- Holds and guards a tilting camera on a small drone. Datum: centre of the plane it stands on, z up, nose toward -y.
- It stands on 4.5 mm rubber grommets around M2 studs, 18.03 mm out on the x and y axes. The shortest studs reach z = 3.4 and take 1.6 mm nuts.
- Camera: 14 mm wide, M2 x 4 side screws into 2.7 mm threads, pivot at y = -3, z = 13.5. It tilts 15° down to 35° up; the lens rim swings at 9.3 mm radius.
- A 1.4 mm lid lies at z = 21.8, with 2 x 6 mm thread-forming screws at (±8, ±7.7).
- A radio aerial, 3 x 3 mm and turned 45°, reaches z = 2.4 at (-7.6, -9.5).
- Propeller discs, 52 mm across, turn about (±30, ±30) at z = 3.6 to 9.
- Knocks of 30 N, down or sideways, on the lid.
- Yearly need: 300.

Posts, walls and arches in one piece suit powder printing, and PA12 is tough and lets radio through. It is printed upright, for flat feet and round pilot holes.

Four arches, 3.2 mm wide, run from foot to foot and carry the posts. They clear the aerial by about 0.4 mm and the propeller discs by 3 mm. A 30 N side knock is estimated at 34 MPa against 48, still to be tested.

The 1.8 mm walls stand 14 mm apart and spring against the camera; each screw keeps 2.2 mm of thread. Round holes lighten them. Cheeks reach at least 1.4 mm further forward than the lens at every tilt.

Feet 1.4 mm thick leave the shortest studs 0.4 mm proud of their nuts. Their 2.4 mm holes absorb print scatter over four studs. The 3.4 mm posts have 1.7 mm pilots, 6 mm deep, for 4.6 mm of screw.

The part in build123d (millimetres):

```python
"""Camera cage. Four arches from foot to foot carry four posts, two pierced walls and the lens guards."""

from math import sqrt
from build123d import *

UP = (Align.CENTER, Align.CENTER, Align.MIN)
STACK_PITCH = 25.5  # the 25.5 mm M2 board pattern, turned 45 degrees
STACK_R = STACK_PITCH / sqrt(2)
M2_CLEAR = 2.2
FOOT_D, FOOT_T, FOOT_HOLE = 4.8, 1.4, 2.4  # ISO 273 medium, for the print's scatter over four studs
ARCH_W, ARCH_OUT, ARCH_FLAT, ARCH_R = 3.2, 12.1, 10.2, 14
ARCH_RISE, ARCH_HAUNCH = 4.2, 1.1
POST_X, POST_Y, POST_D = 8, 7.7, 3.4
POST_PILOT, POST_PILOT_DEPTH = 1.7, 6
WALL_T, WALL_FOOT, CAGE_H = 1.8, 2, 21.8
BAR_W, BAR_H = 1.8, 1.7
CHEEK_T, CHEEK_BEVEL, POST_BLEND = 1.6, 0.5, 0.8
CHEEK = [(-POST_Y, 21.8), (-9.4, 21.8), (-12.6, 20.1), (-13.8, 13.6), (-9.4, 10), (-POST_Y, 10)]
BIG_HOLE_D, BIG_HOLES = 4.4, [(0, 18.7), (3.2, 13.6), (0, 7.8)]
SMALL_HOLE_D, SMALL_HOLE_Y, SMALL_HOLE_PITCH = 2, 4.8, 3
SMALL_HOLES = [(-SMALL_HOLE_Y, 19), (SMALL_HOLE_Y, 18.5)] + [
    (side * SMALL_HOLE_Y, first + k * SMALL_HOLE_PITCH) for side, first in ((-1, 5.5), (1, 3.9)) for k in range(3)]
PIVOT_Y, PIVOT_H = -3, 13.5
CAMERA_W = 14

with BuildPart() as arch:
    with BuildSketch(Plane.YZ.offset(ARCH_OUT)) as side:
        under = [(-STACK_PITCH / 2, 0), (-ARCH_FLAT, 0), (0, ARCH_RISE), (ARCH_FLAT, 0), (STACK_PITCH / 2, 0)]
        Polygon(*under, *[(y, z + FOOT_T + ARCH_HAUNCH * z / ARCH_RISE) for y, z in reversed(under)], align=None)
        fillet(side.vertices().filter_by_position(Axis.X, -1, 1), ARCH_R)
    extrude(amount=ARCH_W / 2, both=True)
with BuildPart() as headroom:
    with BuildSketch(Plane.YZ.offset(ARCH_OUT)) as soffit:
        Polygon(*under[-2:0:-1], align=None)
        fillet(soffit.vertices().filter_by_position(Axis.X, -1, 1), ARCH_R)
    extrude(amount=ARCH_W / 2 + 0.3, both=True)
with BuildPart() as cheek:
    with BuildSketch(Plane.YZ.offset(CAMERA_W / 2)) as guard:
        Polygon(*CHEEK, align=None)
        fillet(guard.vertices().sort_by(Axis.X)[:2], 0.6)
    extrude(amount=CHEEK_T, dir=(1, 0, 0))
    chamfer(cheek.faces().sort_by(Axis.X)[-1].edges(), CHEEK_BEVEL)
with BuildPart() as cage:
    with PolarLocations(STACK_R, 4):
        Cylinder(FOOT_D / 2, FOOT_T, align=UP)
    with PolarLocations(0, 4, 45):
        add(arch.part)
    with BuildSketch(Plane.XY.offset(WALL_FOOT)) as plan:
        with GridLocations(2 * POST_X, 2 * POST_Y, 2, 2):
            Circle(POST_D / 2)
        with GridLocations(CAMERA_W + WALL_T, 0, 2, 1):
            Rectangle(WALL_T, 2 * POST_Y)
        fillet([v for v in plan.vertices() if abs(abs(v.X) - CAMERA_W / 2 - WALL_T) < 0.01], POST_BLEND)
    extrude(amount=CAGE_H - WALL_FOOT)
    with BuildSketch(Plane.XY.offset(WALL_FOOT)):
        with GridLocations(0, 2 * POST_Y, 1, 2):
            Rectangle(2 * POST_X, BAR_W)
    extrude(amount=BAR_H)
    with PolarLocations(0, 4, 45):
        add(headroom.part, mode=Mode.SUBTRACT)  # the receiver's aerial stands under a post
    add(cheek.part)
    mirror(cheek.part, about=Plane.YZ)
    with BuildSketch(Plane.YZ):
        with Locations(*BIG_HOLES):
            Circle(BIG_HOLE_D / 2)
        with Locations(*SMALL_HOLES):
            Circle(SMALL_HOLE_D / 2)
        with Locations((PIVOT_Y, PIVOT_H)):
            Circle(M2_CLEAR / 2)
    extrude(amount=CAMERA_W / 2 + WALL_T, both=True, mode=Mode.SUBTRACT)
    with Locations((0, 0, CAGE_H)), GridLocations(2 * POST_X, 2 * POST_Y, 2, 2):
        Hole(POST_PILOT / 2, POST_PILOT_DEPTH)
    with PolarLocations(STACK_R, 4):
        Hole(FOOT_HOLE / 2)

result = cage.part
```
